A carriage of about half a tonne is driven along a floor track by a pinion: module 3, 24 teeth, 20° pressure angle, 30 mm face. Design one length of the toothed bar that it runs on. Six lie end to end, and the pinion must cross the joints without a jolt.

The bar sits on an aluminium ledge 20 mm wide, with its back against an upright face. From that face the pitch line is 25.3 mm away. The bar's top must be level with a rail seat 28.3 mm above the ledge. Each length takes up 942.48 mm. Measured from its start, and 10 mm from the upright face, the ledge has M8 threads at 117.8, 353.4, 589.0 and 824.7 mm and 8 mm dowel holes at 60 and 882.5 mm. The dowel holes are reamed through bar and ledge together, once the bar is set.

Thrust is 2,000 N rated and 5,000 N at peak, in both directions. The track is open to dust; grease is fed on by a felt wheel. Volume: 900 lengths a year.

One hundred teeth at 9.425 mm fill the length exactly, so the pitch can run on over a joint. Each bar is 0.2 mm short at both ends, and the joint falls in a tooth gap. Two reamed dowels hold the pitch. Their holes are first drilled 7.8 mm, in the bar alone. On the track, a short piece of rack laid tooth in gap across the joint sets each bar to its neighbour; the bar is screwed down, and only then are the holes drilled on through the ledge and reamed. At peak they see 5,000 / (2 × 50) = 50 MPa in shear.

I start from bright square C45 bar, mill its teeth, drill it, and harden the teeth by induction, since dust and reversing loads would wear soft flanks. Hardening can bend the bar, and the line of teeth with it, so it is straightened afterwards; back and underside are then ground, down to 28.3 mm.

With the whole peak load on the tip of one tooth, 7.4 mm thick at its root, bending is 6 × 5,000 × 6.75 / (28.3 × 7.4²) = 130 MPa. The screw holes are 9 mm and leave 7 mm of steel to the tooth roots.

The model, in CadQuery:

```python
"""Rack."""

import cadquery as cq
import math

m = 3
CLEAR = {8: 9.0}  # ISO 273
RACK_BAR = 28.3
RACK_TEETH = 100
RACK_GAP = 0.2
RACK_PITCH = math.pi * m
RACK_L = RACK_TEETH * RACK_PITCH
LEDGE_W = 20
RACK_HOLES = [(LEDGE_W / 2, RACK_L * (k + 0.5) / 4) for k in range(4)]
RACK_DOWELS = [(LEDGE_W / 2, 60), (LEDGE_W / 2, RACK_L - 60)]  # they keep the pitch across the joints

slope = math.tan(math.radians(20))
half = RACK_PITCH / 4
root = RACK_BAR - 2.25 * m
tooth = [
    (root, -half - 1.25 * m * slope),
    (RACK_BAR, m * slope - half),
    (RACK_BAR, half - m * slope),
    (root, half + 1.25 * m * slope),
]
line = [(x, y + (k + 0.5) * RACK_PITCH) for k in range(RACK_TEETH) for x, y in tooth]

rack = (
    cq.Workplane("XY")
    .polyline([(0, RACK_GAP), (root, RACK_GAP), *line, (root, RACK_L - RACK_GAP), (0, RACK_L - RACK_GAP)])
    .close()
    .extrude(RACK_BAR)
    .faces(">Z")
    .workplane(origin=(0, 0, RACK_BAR))
    .pushPoints(RACK_HOLES)
    .hole(CLEAR[8])
    .faces(">Z")
    .workplane(origin=(0, 0, RACK_BAR))
    .pushPoints(RACK_DOWELS)
    .hole(8.03)
)

result = rack
```
